This part is the floor of a delivery robot's upper body. Datum: its centre; x right, y rearward, mm.

- Below: four posts (±172, ±137). Above: four pillars (±188, ±92). All have 9 mm spigots 4 long, with M6 threads.
- Above: four uprights with M5 end threads, (±141, −55) and (±50, 155).
- M4 screws: liner below (±100, ±185); cable bracket above (−134, 19) and (−134, 189).
- M3 screws above: circuit board, ±47 and ±37 about (−50, −40); speakers, ±21 about (±85, 75), with 44 mm cones that face down.
- Cameras below (0, ±226): threads at x ±28, 13 mm plug upward.
- Cable bushing for a 30 mm hole (−128, 152).
- Shell inside: 431 × 495, a softly squared oval (quarter Bezier poles 1,0; 1,0.77; 0.77,1; 0,1).
- Each pillar presses with up to 130 N.
- 1,200 yearly.

Everything here is a hole pattern in one plane, so a flat plate does the job: laser-cut, then drilled and tapped, with only a jig to pay for.

The thickness comes from the pillars, which stand 48 mm from the posts below. 130 N × 48 mm on a strip 60 mm wide and 4.76 mm thick gives 28 MPa, against about 190 MPa yield for 5052-H32. The same 4.76 mm is longer than the 4 mm spigots, so the screws clamp the plate, and it holds nearly seven turns of an M4 thread. Steel of that thickness would weigh almost three times as much, high in the robot.

Post and pillar holes are 9.2 mm and locate on the spigots. The uprights get 5.5 mm clearance holes. Liner, bracket, board and speaker holes are tapped, so no nuts are needed. The speakers have 46 mm openings and the camera plugs 14 mm. The outline, 430 × 494 mm, stays at least 0.5 mm inside the shell.

CAD program (CadQuery, mm):

```python
"""Body floor."""

import cadquery as cq

CLEAR = {3: 3.4, 4: 4.5, 5: 5.5, 6: 6.6}
THICK = 4.76  # stock sheet


def pair(x, y):
    return [(-x, y), (x, y)]


def four(x, y, about=(0, 0)):
    return [(about[0] + u, about[1] + v) for u, v in pair(x, -y) + pair(x, y)]


SPIGOT_D = 9
PILLAR_HOLE = SPIGOT_D + 0.2
POSTS, SHELF_PILLARS = four(172, 137), four(188, 92)
SIDE_UPRIGHTS, REAR_UPRIGHTS = pair(141, -55), pair(50, 155)
UPRIGHTS = SIDE_UPRIGHTS + REAR_UPRIGHTS
FLOOR_SIZE = (215, 247)
LINER_SCREWS = four(100, 185)
BODY_FULL = 0.77
BOARD_HOLES = four(47, 37)
DOOR_BOARD_AT = (-50, -40)
CAMERA_Y = 226
CAMERA_SCREWS = pair(28, 0)
SPEAKERS, SPEAKER_SCREWS = pair(85, 75), four(21, 21)
TRUNK_HOLE = 30
TRUNK = (-128, 152)
BULKHEAD_AT = (-134, 104)
BULKHEAD_LEG = 74
BULKHEAD_SCREWS = [(BULKHEAD_AT[0], BULKHEAD_AT[1] + side * (BULKHEAD_LEG + 11)) for side in (-1, 1)]


def oval(size, fullness):
    """A softly squared oval of four Bezier quarters."""
    a, b = size
    poles, quarters = [(1, 0), (1, fullness), (fullness, 1), (0, 1)], []
    for _ in range(4):
        quarters.append(cq.Edge.makeBezier([cq.Vector(a * u, b * v, 0) for u, v in poles]))
        poles = [(-v, u) for u, v in poles]
    return cq.Wire.assembleEdges(quarters)


# the quarters join into one smooth edge
outline = cq.Face.makeFromWires(oval(FLOOR_SIZE, BODY_FULL)).clean()

floor = (
    cq.Workplane("XY", obj=cq.Solid.extrudeLinear(outline, cq.Vector(0, 0, THICK)))
    .pushPoints(POSTS + SHELF_PILLARS).circle(PILLAR_HOLE / 2).cutThruAll()
    .pushPoints(UPRIGHTS).circle(CLEAR[5] / 2).cutThruAll()
    .pushPoints(LINER_SCREWS + BULKHEAD_SCREWS).circle(4 / 2).cutThruAll()
    .pushPoints(
        four(*BOARD_HOLES[-1], DOOR_BOARD_AT)
        + [spot for speaker in SPEAKERS for spot in four(*SPEAKER_SCREWS[-1], speaker)]
    ).circle(3 / 2).cutThruAll()
    .pushPoints(four(CAMERA_SCREWS[1][0], CAMERA_Y)).circle(CLEAR[3] / 2).cutThruAll()
    .pushPoints([(0, -CAMERA_Y), (0, CAMERA_Y)]).circle(14 / 2).cutThruAll()
    .pushPoints(SPEAKERS).circle(46 / 2).cutThruAll()
    .pushPoints([TRUNK]).circle(TRUNK_HOLE / 2).cutThruAll()
)

result = floor
```
